On a robot finger that swings sideways, a 0.5 mm braided line has to cross the swing axis almost exactly, or its pull turns the finger. The cap does this and closes the front of the knuckle. It sits in an oval recess 15.5 × 18.9 mm and 0.6 mm deep, centred 2 mm from the swing axis toward the fingertip. Behind the recess, on the axis, is a 9.2 mm bore with 3.0 mm clear above a screw head. A ring of transfer tape round the bore holds the cap, which peels off to bare the screw. The line comes from the wrist side, 6° off the straight finger's direction, and pulls with up to 48 N. The finger swings up to 22° from straight, which can add to those 6°. We need 160 a year for dry, dusty rooms.

The line must be guided from both sides, close to the axis, without a sharp corner. Two cheeks on the back of the cap do this. Each has a curved flank of 8 mm radius, and between them they leave a throat of 0.8 mm, so a 0.5 mm line has 0.15 mm to each side. The throat lies 1.2 mm past the axis and widens toward the wrist, which lets the line fan out as the finger swings. At the sharpest bend, 28°, a cheek takes about 2 × 48 × sin 14° = 23 N, spread along its curve.

The cheeks fill a 9 mm circle to fit the bore, and stand 2.8 mm high, which leaves 0.2 mm over the screw head. Their ends beside the line are rounded by 0.6 mm.

The cap is 15.2 × 18.6 mm and 1.6 mm thick, with a chamfered rim. It is printed solid in PETG, face down, so the cheeks rise without support.

The part in CadQuery (millimetres):

```python
"""Knuckle cap. Origin on the yaw axis, in the cap's face; y runs toward the wrist."""

import math

import cadquery as cq

HORN_SCREW = (2, 5, 4.5, 0.8)
PAD = (17.6, 21)
PAD_UP = 2
PAD_Y = (-17.6, -22)
CAP_T, CAP_SUNK, SPIGOT_D, THROAT, THROAT_S, THROAT_R = 1.6, 0.6, 9, 0.8, 1.2, 8  # two round cheeks behind the cap keep the tendon within 0.3 of the yaw axis
CAP = (PAD[0] - 2.4, PAD[1] - 2.4)

cap = (
    cq.Workplane("XY")
    .center(0, -PAD_UP)
    .ellipse(CAP[0] / 2, CAP[1] / 2)
    .extrude(CAP_T)
    .faces("<Z")
    .edges()
    .chamfer(0.5)
)

# corners of the cheek, where the throat's circle meets the spigot's
spigot_r = SPIGOT_D / 2
throat_x = THROAT / 2 + THROAT_R
dist = math.hypot(throat_x, THROAT_S)
mid = math.atan2(-THROAT_S, throat_x)
half = math.acos((spigot_r**2 + dist**2 - THROAT_R**2) / (2 * spigot_r * dist))
low, high = [
    (spigot_r * math.cos(a), spigot_r * math.sin(a)) for a in (mid - half, mid + half)
]

cheek = (
    cq.Workplane("XY", origin=(0, 0, CAP_T))
    .moveTo(*low)
    .threePointArc((spigot_r, 0), high)
    .threePointArc((THROAT / 2, -THROAT_S), low)
    .close()
    .extrude(PAD_Y[0] - HORN_SCREW[3] - 0.2 - PAD_Y[1] - CAP_SUNK)
    .edges("|Z")
    .fillet(0.6)
)

result = cap.union(cheek).union(cheek.mirror("YZ"))
```
